An electrician reaches a generator's breaker terminals through an opening in the back wall of its terminal box. The opening needs a removable cover that leaves the breaker's handle usable.

Measure from the middle of the handle's travel.

- The opening is 520 mm wide and 196 mm high, centred there, in a 1.9 mm steel wall.
- The handle is 22.5 mm high and sweeps 49.5 mm sideways. It stands 20 mm out of the wall's outer face.
- The breaker's moulded front, 255 × 140 mm, lies 4 mm behind that face.
- The box lid's lip hangs down to 114 mm above.
- 400 V inside; a 12 mm finger must not get in, and removal must need a tool.
- Indoors; one per set, 60 a year.

Nothing loads this cover except a hand, so it is one flat piece of 1.9 mm DC01, laser-cut and painted.

It measures 562 × 222 mm. That overlaps the opening by 21 mm at the sides, where the screws go, and by 13 mm above and below. The top edge ends 3 mm under the lid's lip, so the lid and the cover come off independently.

The handle's window is 68 × 36 mm. It leaves about 9 mm at each end of the sweep and 7 mm above and below. The window is wider than a finger, but the breaker's front closes it from behind with a gap of only 4 mm, so live parts stay out of reach.

Four 5.5 mm holes, 271 mm out to each side and 80 mm above and below the middle, take 4.8 mm tapping screws.

Painted all over, the cover would have no sure earth, as the screw heads would bear on paint; with 400 V behind it, that is a shock hazard. So a 12 mm circle round each hole is masked on the outer face before painting. The 9 mm heads bear on bare steel there, and the screws, which cut their threads in the earthed wall, join the cover to it. A bare ring 1.5 mm wide stays round each head; a dab of grease keeps it from rusting.

The model, in OpenSCAD:

```openscad
// Terminal cover. Its back is at x = 0, on the wall's outer face. y = 0 is the middle of the handle's travel;
// z counts from the alternator's shaft axis, 410 below that middle.

$fn = 96;

T19 = 1.9;
CLEAR_5 = 5.5;  // clearance hole
BOTH = [-1, 1];

BREAKER_Z = 410;
TERMINAL_WINDOW = [-260, 260, 312, 508];  // in the rear wall, over all bolts of the breaker and its bars

function row(pitch, count, middle = 0) =
    [for (k = [0 : count - 1]) middle + (k - (count - 1) / 2) * pitch];

// Round each screw, a 12 mm circle of the outer face is masked before painting, to earth the cover
TERMINAL_SCREWS = [for (s = BOTH, z = row(160, 2, BREAKER_Z)) [s * 271, z]];

module rect(u0, u1, v0, v1, radius) {
    offset(r = radius)
        offset(delta = -radius)
            translate([u0, v0])
                square([u1 - u0, v1 - v0]);
}

module cover() {
    y0 = TERMINAL_WINDOW[0];
    y1 = TERMINAL_WINDOW[1];
    z0 = TERMINAL_WINDOW[2];
    z1 = TERMINAL_WINDOW[3];
    z = BREAKER_Z;

    // The profile is in y, z
    rotate([90, 0, 90])
        linear_extrude(height = T19)
            difference() {
                rect(y0 - 21, y1 + 21, z0 - 13, z1 + 13, 6);
                rect(-34, 34, z - 18, z + 18, 3);
                for (p = TERMINAL_SCREWS)
                    translate(p)
                        circle(d = CLEAR_5);
            }
}

cover();
```
